This part joins the chest to the waist's pitch joint, one at each side; 40 a year. Datum: the pitch axis, with x outward from the robot's middle and z up.

- Bearing, 40 mm bore: x 75 to 82. The waist drum that holds it ends at x 82.
- Inboard of the bearing lie a 3 mm retainer and a 6 mm steel gear sector. Both have a 27 mm core and two opposite wings of 96 degrees, centred fore and aft. Your part must centre the retainer and turn with the sector. The sector has four M3 threads on a 20 mm circle, at 45 degrees.
- Chest side wall: x 94 to 97, lower edge at z 68, with screw holes at y ±20, z 76 and 89. Inside the chest, stay below z 98, and clear of the board tray, whose edge is at x 84, y 4 to 7.

The sector delivers up to 14 N m. The slings hold the chest, so a fall into them puts about 150 N on each side, and pulls your part down from the chest. Dry indoor use.

The torque has to get from a small sector into a thin chest wall, so I make one piece: a 72 mm drum, a leg and a tongue. It is printed in PETG with its layers square to the pitch axis, so the leg bends along them.

A 40 mm journal fills the bearing. Two dogs reach on between the wings; they centre the retainer and drive the sector. At 14 N m each dog takes 14,000 / (2 × 16.5) = 424 N, about 14 MPa on its face. Four M3 screws through a 5.5 mm floor draw sector and retainer up.

The leg is 26 mm wide and 13 mm thick, with a 6 mm pocket behind. Its section modulus is about 1,360 mm³, so 14 N m gives 10 MPa. Its top stands under the chest wall's edge and carries the chest's weight there. The tongue behind the wall is 56 mm wide, to take the four chest screws. In the slings the pull is the other way, and these screws carry it: 150 / 4 = 38 N each. With the full 14 N m as well, which puts 14,000 / (4 × 21) = 166 N on each, the worst one takes about 200 N. That is 28 MPa in the 2.5 mm of wall under its head, where PETG yields at about 45.

The tongue's inner face is at x 84, like the board tray's edge, which starts at z 72. So the pocket widens from z 71 and runs out through the tongue's top, and its floor stands 6 mm off the tray. If it ended 4 mm below the top, tongue and tray would touch from z 92 to 96, with no play. The drum has eight flutes and is dished outside.

The model, in build123d:

```python
"""Waist hub. A fluted drum on a leg, whose tongue goes up inside the chest."""

import math
from collections import namedtuple
from build123d import *

ADD = Mode.ADD
CUT = Mode.SUBTRACT
X, Y, Z = Vector(1, 0, 0), Vector(0, 1, 0), Vector(0, 0, 1)
HERE = Location()
BORE_LIGHT = 30  # the inside of a hub for a twist bearing
PLAY = 0.2  # the dogs end this far short of the sector's far face
PRESS = 0.08
LEAD_IN = 0.6
GAP = 1  # the hub stands twice this far off the waist drum
Screw = namedtuple("Screw", "name d length head high grip clear pilot room")
HORN_SCREW = Screw("Horn screw", 3, 8, 5.7, 1.65, 4.5, 3.4, 0, 6.4)
MOUNT_SCREW = HORN_SCREW._replace(grip=2.5)
CAP_SCREW = Screw("Cap screw", 3, 12, 5.7, 1.65, 8.5, 3.4, 0, 9)
COVER_SCREW = Screw("Cover screw", 2.9, 9.5, 5.5, 2.4, 2.5, 3.3, 2.3, 6.4)
TWIST_SCREW = CAP_SCREW._replace(room=HORN_SCREW.room)
Bearing = namedtuple("Bearing", "name bore outside width ring land")
TWIST_BEARING = Bearing("Twist bearing", 40, 52, 7, 43.5, 49)  # 6808
RETAINER_THICK = 3
Servo = namedtuple("Servo", "name width head tail half face horn circle mount screw socket twin rated stall speed")
LARGE = Servo("Large servo", 34, 17, 45, 23.5, 27.5, 27, 20, (14, -41), MOUNT_SCREW, -30, False, 2.7, 8.3, 360)
CHEST_SIDE = 97
CHEST_FLOOR = 68
TWIST_TEETH, TWIST_SECTOR_TEETH, TWIST_GEAR_WIDE = 60, 16, 6
TWIST_HALF = TWIST_SECTOR_TEETH * 180 / TWIST_TEETH
DOG_RING, DOG_PLAY = (13.5, 19.4), 0.1  # two dogs on a journal's end lie between the wings of retainer and sector
DRUM_HALF = 82
WAIST_HUB_D, WAIST_HUB_END, TONGUE_TOP = 72, 111, 96
CHEST_WALL = 3


def on(point, z, y=None):
    """A place at a point, with its z axis, and its y axis if that matters."""
    return Location(Plane(point, z_dir=z) if y is None else Plane(point, x_dir=Vector(y).cross(Vector(z)), z_dir=z))


def polar(radius, angle):
    return radius * math.cos(math.radians(angle)), radius * math.sin(math.radians(angle))


def disc(d, u=0, v=0):
    with BuildSketch() as sketch:
        with Locations((u, v)):
            Circle(d / 2)
    return sketch.sketch


def poly(*corners):
    """Corners (u, v), or (u, v, radius)."""
    points = [c[:2] for c in corners]
    if sum(a[0] * b[1] - a[1] * b[0] for a, b in zip(points, points[1:] + points[:1])) < 0:
        points.reverse()
    with BuildSketch() as sketch:
        Polygon(*points, align=None)
        for u, v, radius in (c for c in corners if len(c) > 2 and c[2]):
            fillet(sketch.vertices().sort_by_distance((u, v, 0))[0], radius)
    return sketch.sketch


def rect(u0, u1, v0, v1, radius=0):
    return poly((u0, v0, radius), (u1, v0, radius), (u1, v1, radius), (u0, v1, radius))


def both(half):
    """A half outline, and its mirror image about u = 0."""
    return [*half, *((-u, *rest) for u, *rest in half[::-1] if u)]


def fan(inner, outer, half):
    """Part of a ring, half degrees to each side of the v axis."""
    with BuildSketch() as sketch:
        with BuildLine():
            for radius in (inner, outer):
                CenterArc((0, 0), radius, 90 - half, 2 * half)
            for angle in (90 - half, 90 + half):
                Line(polar(inner, angle), polar(outer, angle))
        make_face()
    return sketch.sketch


def across(axis, at):
    """The sketch plane across an axis. X: (y, z); Y: (x, z); Z: (x, y)."""
    return {"X": Plane.YZ.offset(at), "Y": Plane.XZ.offset(-at), "Z": Plane.XY.offset(at)}[axis].location


def pad(axis, outlines, start, end, mode=ADD, at=HERE):
    """Extrudes one sketch, or a list of them, along an axis."""
    faces = [at * across(axis, start) * face for outline in (outlines if isinstance(outlines, list) else [outlines]) for face in outline.faces()]
    extrude(faces, amount=end - start, dir=(at * Pos({"X": X, "Y": Y, "Z": Z}[axis])).position - at.position, mode=mode)


def spun(profile, mode=ADD, at=HERE):
    """Revolves corners (radius, z) about the z axis of a place, or of each in a list."""
    solid = revolve(Plane.XZ * poly(*profile), Axis.Z, mode=Mode.PRIVATE)
    add([place * solid for place in (at if isinstance(at, list) else [at])], mode=mode)


Fixing = namedtuple("Fixing", "screw places reach")


def fixing(screw, spots, reach=8):
    """Screws at (point on the face where the pieces meet, way out); reach is the room above each head."""
    return Fixing(screw, [on(Vector(point) + Vector(way).normalized() * screw.grip, way) for point, way in spots], reach)


def drill(*fixings):
    """Head room and clearance in the upper piece, the pilot hole in the lower."""
    for screw, places, reach in fixings:
        end = -screw.length - 1.5 if screw.pilot else -screw.grip - 0.1
        tip = [(screw.clear / 2, -screw.grip), (screw.pilot / 2, -screw.grip), (screw.pilot / 2, end)] if screw.pilot else [(screw.clear / 2, end)]
        spun([(0, reach), (screw.room / 2, reach), (screw.room / 2, 0), (screw.clear / 2, 0), *tip, (0, end)], CUT, places)


def horn_screws(servo, at, reach=8, screw=HORN_SCREW):
    return Fixing(screw, [at * Pos(*polar(servo.circle / 2, 45 + 90 * k), servo.face + screw.grip) for k in range(4)], reach)


def journal(bearing, at):
    """A pressed inner ring's hub from z = 0 up, and the shoulder that sets the gap."""
    r, top = (bearing.bore + PRESS) / 2, bearing.width
    spun([(0, 0), (r - LEAD_IN, 0), (r, LEAD_IN), (r, top), (bearing.ring / 2, top), (bearing.ring / 2, top + GAP + 1), (0, top + GAP + 1)], ADD, at)


def dogs(at, high):
    """Under a journal that starts at a place. They centre and clock the retainer, and drive a sector."""
    def outline(play):
        return fan(DOG_RING[0] + play, DOG_RING[1], 90 - TWIST_HALF - math.degrees(play / DOG_RING[1]))
    for side in (-1, 1):
        place = at * Rot(0, 0, side * 90)
        pad("Z", outline(DOG_PLAY), PLAY + LEAD_IN - high, 0, ADD, place)
        loft([place * Pos(0, 0, PLAY + lead - high) * outline(DOG_PLAY + LEAD_IN - lead) for lead in (0, LEAD_IN)])


def retainer_screws(at, reach):
    """Through the floor of a journal that starts at a place, and through the retainer, into the sector, which has the hole circle of a large servo's horn."""
    return horn_screws(LARGE, at * Pos(0, 0, -RETAINER_THICK - LARGE.face), reach, TWIST_SCREW)


def opposite(place):
    """The mirror image of a place about x = 0."""
    plane, flip = Plane(place), lambda v: Vector(-v.X, v.Y, v.Z)
    return Location(Plane(flip(plane.origin), x_dir=-flip(plane.x_dir), z_dir=flip(plane.z_dir)))


def paired(fixed):
    return fixed._replace(places=[*fixed.places, *map(opposite, fixed.places)])


PITCH_BEARING = on((DRUM_HALF - TWIST_BEARING.width, 0, 0), X, Y)  # in each end of the waist drum
HUB_SCREWS = paired(fixing(COVER_SCREW, [((CHEST_SIDE - CHEST_WALL, y, z), X) for y, z in ((-20, 76), (20, 76), (-20, 89), (20, 89))]))

inner, r = DRUM_HALF + 2 * GAP, WAIST_HUB_D / 2
with BuildPart() as part:
    spun([(0, inner), (r - 1, inner), (r, inner + 2), (r, WAIST_HUB_END - 2), (r - 2, WAIST_HUB_END), (0, WAIST_HUB_END)], ADD, on((0, 0, 0), X))
    pad("X", [disc(13, *polar(r + 2, 22.5 + 45 * k)) for k in range(8)], inner + 4, WAIST_HUB_END, CUT)
    pad("X", poly(*both([(26, 20), (13, 46, 20), (13, CHEST_FLOOR)])), inner, CHEST_SIDE)
    pad("X", rect(-28, 28, CHEST_FLOOR - 1, TONGUE_TOP, 4), inner, CHEST_SIDE - CHEST_WALL)
    pad("X", poly(*both([(13, 31, 3), (7, 46, 10), (7, CHEST_FLOOR + 3), (13, CHEST_FLOOR + 5, 2), (13, TONGUE_TOP + 1)])), inner, inner + 6, CUT)  # open at the top, to clear the board tray's edge
    spun([(0, inner + 13), (26, inner + 13), (28.5, WAIST_HUB_END + 1), (0, WAIST_HUB_END + 1)], CUT, on((0, 0, 0), X))
    for side in (-1, 1):
        pad("Y", disc(2.5, 93, 0), side * (r - 4), side * r, CUT)
    journal(TWIST_BEARING, PITCH_BEARING)
    dogs(PITCH_BEARING, RETAINER_THICK + TWIST_GEAR_WIDE)
    pad("Z", disc(BORE_LIGHT), TWIST_SCREW.grip - RETAINER_THICK, 30, CUT, PITCH_BEARING)
    drill(HUB_SCREWS, retainer_screws(PITCH_BEARING, 8))

result = part.part
```
